- Lets the user tighten the tilt clamp of a small milling table by hand for light cuts. A spanner on the same screw serves for heavy ones.
- Clamp screw: hexagon head, 15.9 mm across flats. One flat has a 6 mm hole, 9 mm deep, pointing at the screw's axis.
- Hand force: 150 N, about 20 mm from the screw's axis.
- Room: with the table level, the screw's axis lies 25.4 mm above the mill's table. The lever may point any way when the clamp is tight, straight down included, and has to swing past.
- It is fitted once and never removed.
- Quantity: 2,000 a year. Surroundings: chips and cutting oil.

Clamping by hand calls for the longest lever that still swings past the mill's table. The flat is 7.9 mm from the screw's axis, so a 17 mm lever reaches 24.9 mm and clears by 0.5 mm. One 1 mm longer would strike.

- **Torque:** 150 N x 20 mm = 3 N m on the screw.
- **Rod:** free-cutting steel, left at the 7.94 mm of 5/16 inch bright bar, so only the ends are turned. The outer end is domed, 2 mm high, because the hand pushes close to it.
- **Tenon:** 6.012 mm before knurling, pressed into the 6 mm hole. Its 7.5 mm length leaves 1.5 mm free below it, so the rod's shoulder seats on the flat.
- **Strength:** the tenon is weakest where it enters the flat. There, 150 N x 12 mm over 21 mm³ gives about 85 MPa.

The lever is blackened.

The model, in build123d:

```python
"""Lever."""

from build123d import *

PRESS = 0.012  # of a tenon, before it is knurled
EDGE = 0.5
ROD_D = 7.938
TENON_D = 6
TENON_L = 7.5
LEVER_L = 17
CROWN = 2


def chamfered(corners):
    """The (diameter, z) points of a profile; a third number on a corner chamfers it."""
    places, points = [Vector(c[0] / 2, c[1]) for c in corners], []
    for i, (corner, place) in enumerate(zip(corners, places)):
        neighbours = places[i - 1], places[(i + 1) % len(places)]
        points += [place + (n - place).normalized() * corner[2] for n in neighbours] if len(corner) > 2 else [place]
    return [(2 * p.X, p.Y) for p in points]


def section(*corners):
    """The half section of a round piece."""
    with BuildSketch(Plane.XZ, mode=Mode.PRIVATE) as half:
        Polygon(*[(d / 2, z) for d, z in chamfered(corners)], align=None)
    return half.sketch


def domed(d, z, rise, foot):
    """The half section of a rod from foot to z, with a spherical end."""
    with BuildSketch(Plane.XZ, mode=Mode.PRIVATE) as half:
        with BuildLine():
            Polyline((0, z), (0, foot), (d / 2, foot), (d / 2, z - rise))
            TangentArc((0, z), (d / 2, z - rise), tangent=(1, 0))
        make_face()
    return half.sketch


TENON = [(0, -TENON_L), (TENON_D + PRESS, -TENON_L, EDGE), (TENON_D + PRESS, 0), (ROD_D, 0)]

with BuildPart() as lever:
    revolve(section(*TENON[:-1], (0, 0)))
    revolve(domed(ROD_D, LEVER_L, CROWN, 0))

result = lever.part
```
